We need the rotating member of a two-way valve in the spout of an acid dispenser. With the lever forward, liquid goes from pump to nozzle; after a quarter turn clockwise, seen from above, it returns to the bottle and the nozzle line is shut.

Heights are from the bottle's rim. The PFA barrel is upright, 8.00 mm inside and 11.5 mm outside, from 11 to 43 mm. Its passages are 2.5 mm: pump at 24.5 and return at 15, both facing the bottle, and nozzle at 36.5, facing away. The plug enters from below.

The lever seats at 45.5 mm. Its socket is 5.8 mm deep and 7.45 mm round, with flats 5.45 mm apart. A spring leaf 2.4 mm from the axis, on the nozzle's side, has a 0.24 mm barb within the lowest 1.8 mm.

The finger pushes 19.5 mm from the axis with 15 N at most. Pump pressure is 1.5 bar, 2.5 in overload; the return is open. Concentrated acids and peroxide, 15 to 40 °C, no metals. 3,000 a year.

At 15 N the finger gives only 0.29 N·m, so friction decides the design. PTFE slides easily on PFA and withstands the acids. It can't be melt moulded, so I turn it and mill the grooves and flats.

The plug is 8.06 mm where it seals, 0.06 mm tight, on lands of 2, 5 and 2 mm. Contact along all 29 mm would add drag without sealing better. Between the lands, waists of 6.6 mm lead liquid round to the nozzle and the return.

Two grooves, 2.5 mm wide and 1.8 mm deep, start at the pump's height a quarter turn apart. One rises to the upper waist, the other falls to the lower. Each leaves 1.25 mm of the middle land to seal the line that is shut.

An 11 mm flange stops the plug from below. The stem has two flats for drive and a third so that the lever fits one way, with a 0.4 mm notch for its barb.

PTFE shrinks near 19 °C, so aged samples need a cold leak test.

The model, in FreeCAD:

```python
"""Plug. Its heights are from the bottle's rim."""

import FreeCAD as App
import Part
from FreeCAD import Vector

PLUG_TIGHT = 0.06
PORT_Z = 24.5
PASSAGE = 2.5
LEVER_Z = 45.5
BARREL_Z = 11
BARREL_TOP = 43
PLUG_D = 8
WAIST_D, WAISTS, GROOVE_DEPTH = 6.6, ((13, 22), (27, 38)), 1.8  # the plug's passages to the return and to the spout
STEM_D, STEM_FLATS, STEM_KEY, STEM_L = 7.4, 5.4, 2.4, 5.5  # two flats drive the plug, and a third keys the lever
CATCH_H = 1.8
CATCH_DEPTH = 0.4
LAND_D, STEM_TOP = PLUG_D + PLUG_TIGHT, LEVER_Z + STEM_L
PLUG_WAISTS = [[(LAND_D, low), (WAIST_D, low + 1.2), (WAIST_D, high), (LAND_D, high)] for low, high in WAISTS]
PLUG = [(11, BARREL_Z - 1.3), (11, BARREL_Z), (LAND_D, BARREL_Z), *PLUG_WAISTS[0], *PLUG_WAISTS[1], (LAND_D, BARREL_TOP - 3), (STEM_D, BARREL_TOP - 2),
        (STEM_D, STEM_TOP - 0.9), (STEM_D - 1, STEM_TOP)]  # three narrow sealing lands; the lowest sees only the open return


def section(points):
    """A flat face through the points."""
    return Part.Face(Part.makePolygon([*points, points[0]]))


def spin(points):
    """Revolves a closed contour of (diameter, height) about Z."""
    return section([Vector(d / 2, 0, z) for d, z in points]).revolve(Vector(0, 0, 0), Vector(0, 0, 1), 360)


def solid(points):
    """Closes a contour on its axis."""
    return [(0, points[0][1]), *points, (0, points[-1][1])]


def groove(side, low, high):
    """An upright slot between two heights, cut outwards to the given side."""
    across = side.cross(Vector(0, 0, 1)) * (PASSAGE / 2)
    up = Vector(0, 0, PASSAGE / 2)
    bottom = side * (PLUG_D / 2 - GROOVE_DEPTH) + Vector(0, 0, low)
    top = side * (PLUG_D / 2 - GROOVE_DEPTH) + Vector(0, 0, high)
    wire = Part.Wire([
        Part.Arc(bottom - across, bottom - up, bottom + across).toShape(),
        Part.LineSegment(bottom + across, top + across).toShape(),
        Part.Arc(top + across, top + up, top - across).toShape(),
        Part.LineSegment(top - across, bottom - across).toShape(),
    ])
    return Part.Face(wire).extrude(side * PLUG_D)


PLUG_GROOVES = [(Vector(-1, 0, 0), PORT_Z, WAISTS[1][0] + 1), (Vector(0, -1, 0), WAISTS[0][1] - 1, PORT_Z)]  # rising to the spout, falling to the return

p = spin(solid(PLUG))
for side, low, high in PLUG_GROOVES:
    p = p.cut(groove(side, low, high))

flats = Part.makeCylinder(STEM_D, STEM_L, Vector(0, 0, LEVER_Z))
flats = flats.cut(Part.makeBox(STEM_D, STEM_FLATS, STEM_L, Vector(STEM_KEY - STEM_D, -STEM_FLATS / 2, LEVER_Z)))
p = p.cut(flats)

p = p.cut(Part.makeBox(2 * CATCH_DEPTH, STEM_D, CATCH_H, Vector(STEM_KEY - CATCH_DEPTH, -STEM_D / 2, LEVER_Z)))

result = p.removeSplitter()
Part.show(result)
```
